- Closes the top of an egg-shaped robot body round its neck, and covers the top edges of the chest and back shells.
- Datum: the neck's axis and the top of the neck deck, a 3 mm plate with three M3 threads at 58 mm radius, the first straight ahead.
- The neck is 52 mm across and turns; the part is lowered over it.
- Below the part, a gear of 82 mm diameter turns round the neck, up to 20 mm high, and a 62 mm flange above it ends 30 mm up.
- Near the neck, the nodding head's underside stays within 152 mm of an axis 210 mm above the deck; further out, within 170 mm.
- Chest and back shells are 3 mm thick. Their top edges lie about 22 mm up in front, 41 at the shoulders and 32 behind. With this part in place, the chest must slide out straight ahead and the back straight to the rear.
- No load but hands and cleaning; indoors.
- 40 a year.

The hem rises over the shoulders and the top is dished, so I print the collar in ABS, then fill and paint it matt black. At 40 a year a mould would not pay.

The hem ends 3 mm above the shells' edges. A lip runs 9 mm down behind it, so 6 mm of it overlaps the shells from inside. That closes the view into the body, yet nothing hooks over the shells and they can slide out.

The dish is 45 mm above the deck near the neck, where the head comes down to 58, so about 13 mm stays free. It climbs to a rounded rim 59 mm up. The top wall is 2.6 mm.

A 58 mm hole leaves 3 mm round the neck. Three 12 mm pillars reach down to the deck, outside the gear. Their 7.5 mm wells take the screws from above, with 4 mm of plastic under each head.

The part in CadQuery (millimetres):

```python
"""Collar, placed as in the robot: x points ahead and z = 0 is the floor. The neck's axis stands at x = -13, y = 0, and the neck deck's top at z = 480."""

import math
import cadquery as cq

SKIN = 3  # wall of the formed shells
LAND = 0.9  # printed edges end blunt, not in a feather
BODY = [(10, 213, 213, 179), (27, 220, 220, 192), (60, 231, 231, 212), (110, 240, 240, 231), (170, 242, 242, 241), (222, 239, 239, 239), (250, 235, 235, 235),
        (330, 210, 220, 215), (430, 172, 192, 182), (490, 140, 164, 152), (540, 106, 131, 119), (560, 91, 116, 104)]
NECK_X = -13  # the neck stands a little behind the wheels
COLLAR_TOP, COLLAR_DISH, COLLAR_SIDE, COLLAR_FRONT, COLLAR_BACK, COLLAR_OUT = 539, 525, 524, 505, 516, 2.9
COLLAR_GAP, COLLAR_LIP = 3, 9  # chest and back slide out under the collar's hem; its black lip stands behind them
GAUGE_11 = 3.04
GAUGE_14 = 1.9
CLEAR = {3: 3.4, 4: 4.5, 5: 5.5}
PLATE_Z = 105
PLATE_TOP = PLATE_Z + GAUGE_11
LOWER_POST = 107
UPPER_POST = 260
DECK_Z = PLATE_TOP + LOWER_POST
DECK_TOP = DECK_Z + GAUGE_14
NECK_DECK_Z = DECK_TOP + UPPER_POST
NECK_DECK_TOP = NECK_DECK_Z + GAUGE_11
COLLAR_SCREW_R, COLLAR_FOOT = 58, 4


def smooth(rows, at):
    """The row at that place, on curves that pass through the given rows."""
    k = min(max(sum(r[0] <= at for r in rows) - 1, 0), len(rows) - 2)

    def slope(i, c):
        a, b, d = rows[max(i - 1, 0)], rows[i], rows[min(i + 1, len(rows) - 1)]
        if a is b or b is d:
            return (d[c] - a[c]) / (d[0] - a[0])
        return ((b[c] - a[c]) / (b[0] - a[0]) * (d[0] - b[0]) + (d[c] - b[c]) / (d[0] - b[0]) * (b[0] - a[0])) / (d[0] - a[0])

    h = rows[k + 1][0] - rows[k][0]
    t = (at - rows[k][0]) / h
    return [(1 + 2 * t) * (1 - t) ** 2 * rows[k][c] + t * (1 - t) ** 2 * h * slope(k, c) + t * t * (3 - 2 * t) * rows[k + 1][c] + t * t * (t - 1) * h * slope(k + 1, c) for c in range(1, len(rows[0]))]


def cos(degrees):
    return math.cos(math.radians(degrees))


def sin(degrees):
    return math.sin(math.radians(degrees))


def egg(turn, z):
    """A point of the body's skin, so many degrees from the front."""
    front, back, wide = smooth(BODY, z)
    return cq.Vector((front if cos(turn) > 0 else back) * cos(turn), wide * sin(turn), z)


def egg_normal(turn, z):
    return (egg(turn + 0.2, z) - egg(turn - 0.2, z)).cross(egg(turn, z + 1) - egg(turn, z - 1)).normalized()


def egg_point(turn, z, depth):
    """The point at height z that lies depth under the skin."""
    at = z
    for _ in range(3):
        at = z + depth * egg_normal(turn, at).z
    point = egg(turn, at) - egg_normal(turn, at) * depth
    return cq.Vector(point.x, point.y, z)


def ring(points):
    return cq.Wire.assembleEdges([cq.Edge.makeSpline(points, periodic=True, parameters=list(range(len(points) + 1)))])


def egg_body(z0, z1, depth):
    """The body between two heights, depth under the skin."""
    levels = 3
    sections = [ring([egg_point(turn, z0 + (z1 - z0) * k / levels, depth) for turn in range(0, 360, 10)]) for k in range(levels + 1)]
    return cq.Workplane(obj=cq.Solid.makeLoft(sections))


HEM = cq.Edge.makeThreePointArc(  # the collar's hem rises over the shoulders
    cq.Vector(-160, COLLAR_BACK - 3, 0), cq.Vector(NECK_X - 15, COLLAR_SIDE, 0), cq.Vector(140, COLLAR_FRONT - 2, 0))
HEM_CENTER, HEM_RADIUS = HEM.arcCenter(), HEM.radius()


def hem_height(x):
    return HEM_CENTER.y + math.sqrt(HEM_RADIUS ** 2 - (x - HEM_CENTER.x) ** 2)


def under_hem(lower=0):
    """What lies more than so far under the collar's hem."""
    start, middle, end = [(x, hem_height(x) - lower) for x in (-250, 0, 250)]
    return (
        cq.Workplane("XZ")
        .moveTo(*start)
        .threePointArc(middle, end)
        .lineTo(250, 0)
        .lineTo(-250, 0)
        .close()
        .extrude(250, both=True)
    )


def upright(depth, lower=0):
    """A prism on the line that runs so far under the hem and so deep under the skin."""
    points = []
    for turn in range(0, 360, 10):
        z = COLLAR_SIDE
        for _ in range(4):
            spot = egg_point(turn, z, depth)
            z = hem_height(spot.x) - lower
        points.append(cq.Vector(spot.x, spot.y, COLLAR_FRONT - 20))
    return cq.Workplane(obj=cq.Solid.extrudeLinear(ring(points), [], cq.Vector(0, 0, 70)))


def collar_dish(lower=0):
    """What lies above the collar's dished top and its rounded rim."""
    return (
        cq.Workplane("XZ", origin=(NECK_X, 0, -lower))
        .moveTo(0, COLLAR_DISH)
        .lineTo(20, COLLAR_DISH)
        .spline([(70, COLLAR_DISH + 6), (112, COLLAR_TOP - 0.6), (124, COLLAR_TOP - 3), (132, COLLAR_TOP - 9)], includeCurrent=True)
        .lineTo(170, COLLAR_TOP - 9)
        .lineTo(170, COLLAR_TOP + 20)
        .lineTo(0, COLLAR_TOP + 20)
        .close()
        .revolve(360, (0, 0), (0, 1))
    )


def collar_body():
    lip = (
        egg_body(COLLAR_FRONT - COLLAR_LIP - 6, COLLAR_TOP, SKIN + 0.3)
        .intersect(upright(SKIN + 1.2, COLLAR_LIP))
        .cut(under_hem(COLLAR_LIP))
    )
    below = under_hem().cut(upright(SKIN + 0.9, COLLAR_GAP))  # the lip's root stands square to the hem
    return (
        egg_body(COLLAR_FRONT - 6, COLLAR_TOP, -COLLAR_OUT)
        .intersect(upright(LAND - COLLAR_OUT))
        .cut(below)
        .cut(under_hem(COLLAR_GAP + 1))
        .union(lip)
        .cut(collar_dish())
    )


def screw_rods(d, z0, z1):
    """Round bosses between two heights, at the collar's screws."""
    return (
        cq.Workplane("XY", origin=(NECK_X, 0, z0))
        .polarArray(COLLAR_SCREW_R, 0, 360, 3)
        .circle(d / 2)
        .extrude(z1 - z0)
    )


room = egg_body(COLLAR_FRONT - COLLAR_LIP - 10, COLLAR_TOP + 2, SKIN + 2.7).cut(collar_dish(2.6))

result = (
    collar_body()
    .cut(room)
    .union(screw_rods(12, NECK_DECK_TOP, COLLAR_DISH + 2.6))
    .cut(screw_rods(7.5, NECK_DECK_TOP + COLLAR_FOOT, COLLAR_TOP))
    .cut(screw_rods(CLEAR[3], NECK_DECK_TOP, COLLAR_TOP))
    .cut(cq.Workplane("XY", origin=(NECK_X, 0, COLLAR_FRONT)).circle(58 / 2).extrude(COLLAR_TOP - COLLAR_FRONT))
)
```
